A small boiler stands on a fibre-lined combustion box, and this part forms the box's roof and left wall. The datum is the middle of the box's footprint on the deck. The boiler, about 50 kg with its water, rests on the roof at 245 mm height by a flat 302 mm end plate, centred 19 mm to the right and 34 mm to the rear. From that plate 37 tubes of 20 mm stand down 3 mm, in a hexagon of 30 mm pitch with its points fore and aft; hot gas must reach them all. The lining is 264 mm wide. A front plate, 268 wide and 245 high, and a rear flange close the ends 210 mm either way, and a separate right wall stands 132 to 134 mm out. The deck has M6 threads 147 mm to the left, 165 mm ahead and behind. The steel runs at about 200 °C. Yearly need: 300.

The lining takes the flame, so the steel only has to carry the boiler and stay gas-tight at 200 °C. Mild steel S235, 2 mm thick, does that. It is laser-cut, folded, welded to its neighbours and given the boiler's heat-resistant paint.

One blank makes the roof, the left wall and a 24 mm foot turned outwards for the deck bolts. Folding the right wall from it too would make a channel 245 mm deep, and the press brake's ram would strike it.

The gas opening is 222 × 214 mm with 70 mm corners, centred 34 mm to the rear. It clears the nearest tube by about 3.5 mm and leaves a rim under the boiler's plate for the weld. The two foot holes are 8 mm for M6, so the welded box still finds the deck's threads.

The part in CadQuery (millimetres):

```python
"""Firebox."""

import cadquery as cq

M6_CLEAR = 6.6
BOILER_AT = (68, 750)
FIREBOX_AT, FIREBOX_W, FIREBOX_L, FIREBOX_H, FIREBOX_T, FIREBOX_FOOT = (49, 716), 268, 420, 245, 2, 24
THROAT = (222, 214, 70)

THROAT_Y = BOILER_AT[1] - FIREBOX_AT[1]
FIREBOX_BOLTS = [(-(FIREBOX_W + FIREBOX_FOOT + 2) / 2, y * (FIREBOX_L - 90) / 2) for y in (-1, 1)]

t = FIREBOX_T
wall = -FIREBOX_W / 2  # outer face of the folded side

# Top, side and foot in one folded sheet, inside radius t
box = (
    cq.Workplane("XZ")
    .moveTo(FIREBOX_W / 2, FIREBOX_H)
    .lineTo(wall + 2 * t, FIREBOX_H)
    .tangentArcPoint((wall, FIREBOX_H - 2 * t), relative=False)
    .lineTo(wall, 2 * t)
    .tangentArcPoint((wall - t, t), relative=False)
    .lineTo(wall - FIREBOX_FOOT, t)
    .lineTo(wall - FIREBOX_FOOT, 0)
    .lineTo(wall - t, 0)
    .tangentArcPoint((wall + t, 2 * t), relative=False)
    .lineTo(wall + t, FIREBOX_H - 2 * t)
    .tangentArcPoint((wall + 2 * t, FIREBOX_H - t), relative=False)
    .lineTo(FIREBOX_W / 2, FIREBOX_H - t)
    .close()
    .extrude(FIREBOX_L / 2, both=True)
)

throat = (
    cq.Workplane("XY", origin=(0, THROAT_Y, FIREBOX_H - t))
    .rect(THROAT[0], THROAT[1])
    .extrude(t)
    .edges("|Z")
    .fillet(THROAT[2])
)
bolts = cq.Workplane("XY").pushPoints(FIREBOX_BOLTS).circle((M6_CLEAR + 1.4) / 2).extrude(12, both=True)

result = box.cut(throat).cut(bolts)
```
